Two pieces of one shape are to enclose a glass syringe and the tube above it, and heat both to 150 °C. They must also pass heat to the valve on top. Each system has two such pairs, so 100 pieces are needed a year.

Measure from the syringe's axis, with z = 0 at the lower end of the heated length.

1. Syringe and tube are 15.6 mm across.
2. The valve is a hexagonal block, 30 mm across flats, with its horizontal axis at z = 136. Its two lower faces rise outwards at 30°. It reaches from 10 mm behind the syringe's axis to 22 mm in front. Allow 0.1 mm for thermal paste.
3. M3 studs run front to back at x = ±12.5, z = 10 and 60. Spacers on them hold the rear piece's back 11 mm behind the axis.
4. One piece takes a 5 x 48 mm heater rod, the other a 5 x 48 mm probe, both from above.
5. Guards leave 19.5 mm to each side and 15.5 mm in front.

Heat has to spread from one rod over the whole syringe, so each half is milled from 6061-T6 and anodised. It is 32 mm wide, 11 thick and 118 high. A half-round groove of 8 mm radius leaves 0.2 mm round the glass and 3 mm of metal behind it.

The two halves face each other, one turned by 180°. Each therefore needs to reach only one of the valve's lower faces. A horn on one side rises at 30° from the flat top to z = 127.8 and follows that face at the paste's 0.1 mm. The other side stays flat at 118, where the rod goes in.

The rod's hole is 5 mm across and 50 deep, at x = 12. It ends at z = 68, which leaves 6.3 mm to the upper stud hole. The thinnest wall beside it is 1.5 mm. The hole takes heater or probe, so one part number covers both halves. A pair weighs about 155 g and stores 140 J/K, so a 40 W rod warms the bare metal by 130 K in about 8 minutes.

CAD program (CadQuery, mm):

```python
"""Heater half."""

from math import cos, radians, tan
import cadquery as cq

CLEAR = {2.5: 2.9, 3: 3.4, 4: 4.5, 5: 5.5, 12: 12.5, 16: 16.5, 20: 20.5}
BARREL_D = 16
HEATED_VALVE_Z = 298
HEX_AF = 30
HEATER_Z, HEATER_H, HEATER_W, HEATER_T, PASTE = 162, 118, 32, 11, 0.1  # a horn on each half lies against the valve, across a film of thermal paste
HEATER_SCREWS = (12.5, (172, 222))
CARTRIDGE = (12, 5.5)
CARTRIDGE_L = 50
BOTH = (-1, 1)


def make_heater_half():
    x, slope = HEATER_W / 2, tan(radians(30))
    middle = HEATED_VALVE_Z - HEATER_Z - (HEX_AF / 2 + PASTE) / cos(radians(30))  # the horn follows one of the hexagon's lower faces
    root, tip = (middle - HEATER_H) / slope, middle + x * slope
    half = (
        cq.Workplane("XZ")
        .polyline([(-x, 0), (x, 0), (x, HEATER_H), (root, HEATER_H), (-x, tip)])
        .close()
        .extrude(-HEATER_T)
        .edges(cq.selectors.NearestToPointSelector((root, HEATER_T / 2, HEATER_H)))
        .fillet(6)
    )
    barrel = cq.Workplane("XY").circle(BARREL_D / 2).extrude(tip)
    screws = (
        cq.Workplane("XZ")
        .pushPoints([(s * HEATER_SCREWS[0], z - HEATER_Z) for s in BOTH for z in HEATER_SCREWS[1]])
        .circle(CLEAR[3] / 2)
        .extrude(-HEATER_T)
    )
    cartridge = cq.Workplane("XY", origin=(*CARTRIDGE, HEATER_H)).circle(5 / 2).extrude(-CARTRIDGE_L)
    return half.cut(barrel).cut(screws).cut(cartridge)


result = make_heater_half()
```
